The outlet of a photoresist pump takes a 1/8 inch tube (3.18 mm outside, 0.5 mm wall), and a nut must clamp it there with a spanner, a quarter turn past finger-tight, so that the wall is pinched by a quarter. Measured from the port's shoulder, the male M8 x 1 thread runs from 3.3 to 12.5 mm over a plain 8 mm root, a stop ring 1.5 mm thick lies on the shoulder, and the tip of the inner sleeve, with a nose at 30° to the axis, stands at 17.05 mm with the tube widened to 4.35 mm over it. After tightening, 0.8 mm must remain between nut and ring for later retightening; the joint sees 0.2 MPa and drips of resist solvents, and the yearly quantity is 1,000.

A quarter turn of M8 x 1 moves the nut 0.25 mm. On the 30° nose that closes the gap by 0.25 x sin 30° = 0.125 mm, a quarter of the 0.5 mm wall. The nut therefore carries a matching 30° cone, with a 3.4 mm hole for the tube behind it.

It is 16 mm long. Tightened, its mouth stands 2.3 mm from the shoulder, which leaves the required 0.8 mm above the 1.5 mm ring.

The first 2.5 mm of the mouth are a plain skirt, 8.6 mm inside. It passes over the port's unthreaded root, so the port needs no undercut that would weaken it. About 7 mm of thread engages, which spreads the load in soft plastic.

The outer end is a hexagon, 11 mm across flats and 6.5 mm long, for the spanner. The rest is a round barrel with about 1.4 mm of wall over the thread.

PFA resists the solvents and can be moulded with thread and hexagon in one piece. The mould parts at the foot of the hexagon, and the walls have 0.5° of draft.

The model, in FreeCAD:

```python
"""Outlet nut, finger-tight on its port: z = 0 is the tip of the sleeve, 17.05 mm from the port's shoulder, and z points outward."""

import FreeCAD as App
import Part
from FreeCAD import Vector
from math import cos, radians, sin, tan

DRAFT, EDGE, ROOT_R = 0.5, 0.3, 0.5
TUBE, TUBE_BORE, THREAD = 3.18, 2.18, 8  # 1/8 inch tube, M8 x 1
NUT_L, NUT_END = 16, 1.5
HEXAGON = (11, 12.2, 6.5)
NOSE_ANGLE = 30
SKIRT_L = 2.5
NUT_SEAT_Z = -0.7
NUT_FLOOR_Z = -0.3
NUT_PLAY = 0.2


def half_section(points, rounds=()):
    """The half section of a round piece from (radius, height) corners; rounds are (corner, radius)."""
    radii = dict(rounds)
    corners = [Vector(r, 0, z) for r, z in points]
    starts, ends, arcs = [], [], []
    for i, corner in enumerate(corners):
        radius = radii.get(points[i])
        if radius is None:
            starts.append(corner)
            ends.append(corner)
            arcs.append([])
            continue
        to_last = (corners[i - 1] - corner).normalize()
        to_next = (corners[(i + 1) % len(corners)] - corner).normalize()
        half_angle = to_last.getAngle(to_next) / 2
        setback = radius / tan(half_angle)
        middle = corner + (to_last + to_next).normalize() * (radius / sin(half_angle) - radius)
        ends.append(corner + to_last * setback)
        starts.append(corner + to_next * setback)
        arcs.append([Part.Arc(ends[-1], middle, starts[-1]).toShape()])
    edges = []
    for arc, start, end in zip(arcs, starts, ends[1:] + ends[:1]):
        edges += [*arc, Part.makeLine(start, end)]
    return Part.Face(Part.Wire(edges))


def solid_section(outline, rounds=()):
    """The half section between an outline and the axis."""
    return half_section([(0, outline[0][1]), *outline, (0, outline[-1][1])], rounds)


def hexagon(across_flats, z):
    radius = across_flats / 2 / cos(radians(30))
    points = [Vector(radius * cos(radians(60 * i)), radius * sin(radians(60 * i)), z) for i in range(6)]
    return Part.makePolygon([*points, points[0]])


def lean(height):
    """What a moulded wall of this height loses to draft."""
    return height * tan(radians(DRAFT))


def on_shoulder(d):
    """The (radius, height) outside the tube, where the nut bears."""
    return d / 2, (TUBE - TUBE_BORE) / 2 * tan(radians(NOSE_ANGLE / 2)) + (TUBE - d) / 2 / tan(radians(NOSE_ANGLE))


def nut_hollow(*mouth):
    """The half section of the room in a nut: the bore for the tube, the cone that bears on it, the thread, then the corners of the mouth."""
    throat, corner = on_shoulder(TUBE + NUT_PLAY), (THREAD / 2, NUT_FLOOR_Z)
    cone = (throat[0] + (throat[1] - NUT_SEAT_Z) * tan(radians(NOSE_ANGLE)), NUT_SEAT_Z)
    return solid_section([(throat[0] + lean(NUT_END), NUT_END), throat, cone, corner, *mouth], rounds=[(corner, ROOT_R)])


def revolve(section):
    return section.revolve(Vector(0, 0, 0), Vector(0, 0, 1), 360)


(flats, corners, hexagon_l), end = HEXAGON, NUT_END
mouth, hexagon_z, run_out = end - NUT_L, end - hexagon_l, corners - flats
root, crown = (flats / 2 - lean(hexagon_l), hexagon_z - run_out), (corners / 2 - lean(hexagon_l), end)
thread_r, skirt_r, skirt_z = THREAD / 2, THREAD / 2 + EDGE, mouth + SKIRT_L

foot = hexagon(flats, hexagon_z)
nut = Part.makeLoft([foot, hexagon(flats - 2 * lean(hexagon_l), end)], True, True)
nut = nut.fuse(Part.Face(foot).extrude(Vector(0, 0, mouth - hexagon_z))).removeSplitter()
nut = nut.common(revolve(solid_section([(flats / 2 - lean(NUT_L), mouth), root, (corners / 2, hexagon_z), crown], rounds=[(crown, corners / 5)])))
nut = nut.cut(revolve(nut_hollow((thread_r, skirt_z), (skirt_r, skirt_z - EDGE), (skirt_r + lean(SKIRT_L), mouth))))

result = nut.removeSplitter()
Part.show(result)
```
